Above the glass door of an enclosed 3D printer, a strip closes the front, holds the door's upper hinge pin and carries a small screen unit. Sizes are from the printer's middle, up from the table, and back from the front face. The side panels begin at ±162 mm, the glass ends at 392 high, and the strip ends at 458. A steel beam lies 8.5 back and ends at ±160, with 3.4 mm holes at -110, 0 and 110, 441 high; the posts lie 9.5 back, with M3 nuts at ±166, 399.5 high. The lid's frame starts 449 high and 2.3 back. The 3.5 mm pin stands at -156.5, 3 back, reaches 399 high and pushes sideways with up to 15 N. The screen's two 2.2 mm screws are 15.25 either side of -90.5, 435 high, with its lead between them. A 2.4 GHz antenna sits behind the strip, which must be flame-rated V-0.

Steel would screen the antenna, so the strip is moulded in PC-ABS V0. It is a shallow tray with 2 mm walls, 8.5 mm deep, so that its rim meets the beam. Above 448.5 mm the rim is cut away and only the front wall goes on, which leaves room for the lid's frame.

Three 6.5 mm bosses take tapping screws from behind the beam, so the face shows none. The door's push comes in at one end, far from those bosses. A tab at each end therefore reaches behind the side panel to the post's nut, 9.5 mm to the side of the pin.

The pin turns in a 3.7 mm socket, 6.5 mm deep, in a solid block; it ends 1 mm short of the bottom, so the strip never presses the door down. A slide cores the socket from below. The outer edges have 0.6 degrees of draft, to keep the seams narrow.

CAD program (CadQuery, mm):

```python
"""Band: the strip above the door. x and y are from the printer's middle, z is up from the table; the front face lies at y = -194.5."""

import cadquery as cq

HALF = 194.5
HEIGHT = 458
WALL, GAP, DRAFT, FINE = 2, 0.3, 1, 0.6  # FINE: the draft of faces that fit
SEAM = 162  # where the strip meets the side panels
BAND_Z = 393.5
GLASS = 3
PIVOT = (-156.5, -HALF + GLASS)
HINGE_SOCKET = (3.7, 6.5)
POD_AT = (-80.5, -212.2, 444.6)
POD_TOWER_X, POD_SCREW_Z, POD_SCREW_DX = -10, 435, 15.25
POD_WAY = (16, 6)
CLEAR, PILOT, BOSS = 3.4, 2.3, 6.5  # for tapping screws of 2.9, and M3
SMALL_CLEAR = 2.5
CAGE, STEEL = 185, 1
OUTSIDE = CAGE + STEEL
CAGE_TOP = 448
POST_ROW = 166
STRIP_ZS = (30.5, 399.5)
BAND_BOSSES = [(x, 441) for x in (-110, 0, 110)]


def front_strip(z0, z1, back, screw_z):
    """The shallow tray. A tab at each end, behind the side panel, is screwed to the post beside the hinge's socket."""
    plane = cq.Workplane("XZ", origin=(0, back, (z0 + z1) / 2))
    outer = cq.Sketch().rect(2 * SEAM - GAP, z1 - z0).vertices().fillet(0.5)
    inner = cq.Sketch().rect(2 * (SEAM - 2), z1 - z0 - 4).vertices().fillet(0.5)
    tray = plane.placeSketch(outer).extrude(HALF + back, taper=FINE)
    room = plane.placeSketch(inner).extrude(HALF - WALL + back, taper=DRAFT)

    tab_x0, tab_x1 = SEAM - 1.6, POST_ROW + 4.5
    tab_x = (tab_x0 + tab_x1) / 2
    tabs = (
        cq.Workplane("XZ", origin=(0, -CAGE, screw_z))
        .pushPoints([(-tab_x, 0), (tab_x, 0)])
        .rect(tab_x1 - tab_x0, 9.6)
        .extrude(2.5)
        .edges("|Y")
        .fillet(0.5)
    )
    screws = (
        cq.Workplane("XZ", origin=(0, -CAGE, screw_z))
        .pushPoints([(-POST_ROW, 0), (POST_ROW, 0)])
        .circle(CLEAR / 2)
        .extrude(2.5)
    )
    return tray.cut(room).union(tabs).cut(screws)


def hinge_boss(z):
    x0, x1 = 1.5 - SEAM, PIVOT[0] + 3.6
    return (
        cq.Workplane("ZX", origin=((x0 + x1) / 2, WALL - HALF, z))
        .rect(7, x1 - x0)
        .extrude(HALF - WALL - OUTSIDE - 1.8, taper=DRAFT)
    )


pod_x = POD_AT[0] + POD_TOWER_X

# room for the top frame
frame_room = cq.Workplane("XY").box(
    2 * (SEAM + 1), HALF - WALL - 0.1 - OUTSIDE, HEIGHT + 1 - (CAGE_TOP + 0.5), centered=(True, False, False)
).translate((0, WALL - HALF + 0.1, CAGE_TOP + 0.5))

bosses = (
    cq.Workplane("ZX", origin=(0, WALL - HALF, 0))
    .pushPoints([(z, x) for x, z in BAND_BOSSES])
    .circle(BOSS / 2)
    .extrude(HALF - WALL - OUTSIDE, taper=DRAFT)
)
pilots = (
    cq.Workplane("XZ", origin=(0, -OUTSIDE, 0))
    .pushPoints(BAND_BOSSES)
    .circle(PILOT / 2)
    .extrude(HALF - WALL + 0.7 - OUTSIDE)
)
socket = (
    cq.Workplane("XY", origin=(PIVOT[0], PIVOT[1], BAND_Z - 1))
    .circle(HINGE_SOCKET[0] / 2)
    .extrude(HINGE_SOCKET[1] + 1)
)
pod_openings = (
    cq.Workplane("XZ", origin=(pod_x, WALL - HALF, POD_SCREW_Z))
    .slot2D(*POD_WAY)
    .pushPoints([(-POD_SCREW_DX, 0), (POD_SCREW_DX, 0)])
    .circle(SMALL_CLEAR / 2)
    .extrude(WALL)
)

band = (
    front_strip(BAND_Z, HEIGHT, -OUTSIDE, STRIP_ZS[1])
    .cut(frame_room)
    .union(bosses)
    .cut(pilots)
    .union(hinge_boss(BAND_Z + 4.5))
    .cut(socket)
    .cut(pod_openings)
)

result = band
```
